The last wheel in a toy's gearbox turns the shaft that works its legs. Datum: shaft axis, z from the case's split, in mm.
- Driven by an 8-tooth pinion 11.65 away, at z −2.4 to 1: module 0.5, 20 degrees, shifted +0.5. Ratio 39 to 8.
- Carries a steel hexagon shaft, 2.5 across flats, fixed by lugs raised on two opposite flats from z ±6.8 outward, 0.9 wide.
- Case faces at z ±5 have round bearing bores, 4.75 at the mouth and 4.69 at z ±7.5. Their floors are at z −7.65 and 8.1.
- A neighbouring wheel, 9.05 radius, turns on the pinion's axle at z −4.4 to −2.4.
- Torque 85 N mm at stall; 129 rpm.
- 100,000 a year.

A hexagon turning in a plastic hole would wear it, so the gear's own round hub is the bearing. Acetal runs well in the case, and moulding forms the hexagon bore with the teeth.

The hub is 4.7 mm across at the middle and drafted to both ends at z ±7.5, with about 0.15 mm of play in the bores. At its ends 0.8 mm remains outside the hexagon's corners. Slots 1.3 mm wide and 0.7 mm deep take the shaft's lugs.

The 39 teeth are 3.2 mm wide and overlap the pinion by 3 mm. At stall they carry 85/9.75 = 8.7 N. The negative shift leaves a tooth only 0.73 mm thick at its root, and a load at the tip acts 1.1 mm above that, so the form factor is 0.73²/(6 × 1.1 × 0.5) = 0.16. That makes 8.7/(3 × 0.5 × 0.16), about 36 MPa, a little over half of acetal's yield strength of some 65 MPa.

A 6 mm shoulder bears on the case at the positive side only. On the other side the neighbouring wheel passes 2.6 mm from the axis and would hit it. The web is thinned to 1.8 mm.

CAD program (CadQuery, mm):

```python
"""Output gear. Its round hub runs in both halves of the case, and carries the hexagon shaft. Its end at -z bears on the floor of its bore, and its shoulder on the case's face at +z."""

import math
import cadquery as cq

DRAFT, SLIGHT_DRAFT = 1, 0.6
PLAY = 0.2  # on each side of a lug in its slot
TAPER = math.tan(math.radians(SLIGHT_DRAFT))  # of the hub, on its radius
SHAFT_AF = 2.5
STAKE_AT = 6.8
STAKE_W = 0.9
BOX_M = 0.5
OUTPUT_Z = 39
SHIFT = 0.5
WHEEL_BACKLASH = 0.09
WHEEL_ADDENDUM = 1.1
OUTPUT_FACE = (-2, 1.2)
BOSS_FACE = 5
END_FLOAT = 0.3
BORE_LEAD_IN = 0.2
OUTPUT_HUB_D = 4.7
OUTPUT_SHOULDER_D = 6
JOURNAL_END = 7.5
OUTPUT_WEB = (3.4, 7.6, 1.8)  # two radii and a thickness
GEAR_END = BOSS_FACE - END_FLOAT / 2


def polar(radius, degrees):
    angle = math.radians(degrees)
    return radius * math.cos(angle), radius * math.sin(angle)


def gear_outline(module, teeth, shift=0, addendum=1, dedendum=1.25, backlash=0):
    """Involute teeth of 20 degrees, the first one on +x."""
    pressure = math.radians(20)
    pitch_r = module * teeth / 2
    base, tip, root = pitch_r * math.cos(pressure), pitch_r + module * (addendum + shift), pitch_r - module * (dedendum - shift)
    thickness = module * (math.pi / 2 + 2 * shift * math.tan(pressure)) - backlash
    start = max(base, root)
    flank = (start + tip) / 2

    def half_angle(r):
        roll = math.acos(min(base / r, 1))
        return math.degrees(thickness / (2 * pitch_r) + math.tan(pressure) - pressure - math.tan(roll) + roll)

    outline = cq.Workplane("XY").moveTo(*polar(root, -half_angle(root)))
    for k in range(teeth):
        middle = 360 * k / teeth
        if root < start:
            outline = outline.lineTo(*polar(start, middle - half_angle(start)))
        outline = (
            outline
            .threePointArc(polar(flank, middle - half_angle(flank)), polar(tip, middle - half_angle(tip)))
            .threePointArc(polar(tip, middle), polar(tip, middle + half_angle(tip)))
            .threePointArc(polar(flank, middle + half_angle(flank)), polar(start, middle + half_angle(start)))
        )
        if root < start:
            outline = outline.lineTo(*polar(root, middle + half_angle(root)))
        outline = outline.threePointArc(
            polar(root, middle + 180 / teeth), polar(root, middle + 360 / teeth - half_angle(root))
        )
    return outline.close()


def wheel_outline(teeth):
    return gear_outline(BOX_M, teeth, -SHIFT, WHEEL_ADDENDUM, backlash=WHEEL_BACKLASH)


back, front = OUTPUT_FACE
web_from, web_to, web_t = OUTPUT_WEB
gear = wheel_outline(OUTPUT_Z).extrude(front - back).translate((0, 0, back))

depth = (front - back - web_t) / 2
inset = depth * math.tan(math.radians(5 * DRAFT))
for face, way in ((back, 1), (front, -1)):
    floor = face + way * depth
    recess = (
        cq.Workplane("XZ")
        .polyline([(web_from, face), (web_to, face), (web_to - inset, floor), (web_from + inset, floor)])
        .close()
        .revolve(360, (0, 0, 0), (0, 1, 0))
    )
    gear = gear.cut(recess)

end_r = OUTPUT_HUB_D / 2 - JOURNAL_END * TAPER
half = [(end_r, JOURNAL_END - BORE_LEAD_IN), (end_r - BORE_LEAD_IN, JOURNAL_END), (0, JOURNAL_END)]
hub = (
    cq.Workplane("XZ")
    .polyline([(OUTPUT_HUB_D / 2, 0), *half, *((r, -z) for r, z in reversed(half))])
    .close()
    .revolve(360, (0, 0, 0), (0, 1, 0))
)
shoulder = cq.Workplane("XY").circle(OUTPUT_SHOULDER_D / 2).extrude(GEAR_END, taper=SLIGHT_DRAFT)
gear = gear.union(hub).union(shoulder)

shaft_hole = cq.Workplane("XY").polygon(6, SHAFT_AF / math.cos(math.pi / 6)).extrude(JOURNAL_END, both=True)
gear = gear.cut(shaft_hole)

for end in (-JOURNAL_END, JOURNAL_END):  # slots for the staking chisels
    slot = cq.Workplane("XY", origin=(0, 0, end)).box(
        STAKE_W + 2 * PLAY, 2 * OUTPUT_HUB_D, 2 * (JOURNAL_END - STAKE_AT)
    )
    gear = gear.cut(slot)

result = gear
```
